- Backbone of a lift slide: it joins four guide carriages to the arm that carries a gripper.
- Datum: the slide's middle, at the height of the gripper's flange.
- Carriages: 203 mm to each side, at heights -150 and +590. Each has four M6 threads on a 35 mm square. Pads 7 mm thick go between them and the plate.
- Four belt anchors sit on the back, each 95 mm wide and 240 high. They are centred 95 mm to either side, at heights -70 and +302.
- The arm's root covers 354 mm of width, centred 56 mm off the middle, from 19 to 527 mm in height. Some slides have it on the left and some on the right.
- Load: 5.9 kN in all, taken 300 mm in front and 460 mm to one side.
- Stacks may stand 360 mm below the datum.
- 30 a year.

The plate has to reach the arm's root on either side: 56 + 177 = 233 mm from the middle. I make it 490 mm wide and symmetric, so one piece serves both hands. It runs from 45 mm below the lower carriages to 45 mm above the upper ones, 830 mm in all, and stays 165 mm clear of the stacks.

The carriages' 740 mm spacing keeps their loads low. The lever to the front gives 5.9 x 0.30 / 0.74 / 2 = 1.2 kN on each, and the sideways lever 1.8 kN.

The plate is S355, 12.7 mm thick, to take the arm's welds. Sixteen 6.6 mm holes match the carriages and are drilled after welding, since welding pulls the plate. Two openings of 80 x 150 mm lie in the strip between the belt anchors.

CAD program (CadQuery, mm):

```python
"""Slide plate."""

import cadquery as cq

CLEAR = {5: 5.5, 6: 6.6, 8: 9, 10: 11, 12: 13.5, 16: 17.5, 20: 22}  # ISO 273 clearance holes
T13 = 12.7
RAIL_HOLE = 72
Z_EDGE = 275
Z_SCREWS = Z_EDGE - RAIL_HOLE
GUIDE_SCREWS = 35
SLIDE_W = 490
SLIDE_BLOCKS = (-150, 590)


def grid(dx, dy):
    return [(i * dx / 2, j * dy / 2) for i in (-1, 1) for j in (-1, 1)]


low, high = SLIDE_BLOCKS[0] - 45, SLIDE_BLOCKS[1] + 45
windows = (
    cq.Workplane("XY")
    .pushPoints([(0, -70), (0, 300)])
    .box(80, 150, T13)
    .edges("|Z")
    .fillet(20)
)
plate = (
    cq.Workplane("XY")
    .center(0, (low + high) / 2)
    .box(SLIDE_W, high - low, T13)
    .edges("|Z")
    .fillet(12)
    .cut(windows)
    .faces(">Z")
    .workplane(origin=(0, 0, 0))
    .pushPoints([(y + dy, z + dz) for y in (-Z_SCREWS, Z_SCREWS) for z in SLIDE_BLOCKS for dy, dz in grid(GUIDE_SCREWS, GUIDE_SCREWS)])
    .hole(CLEAR[6])
)

result = plate
```
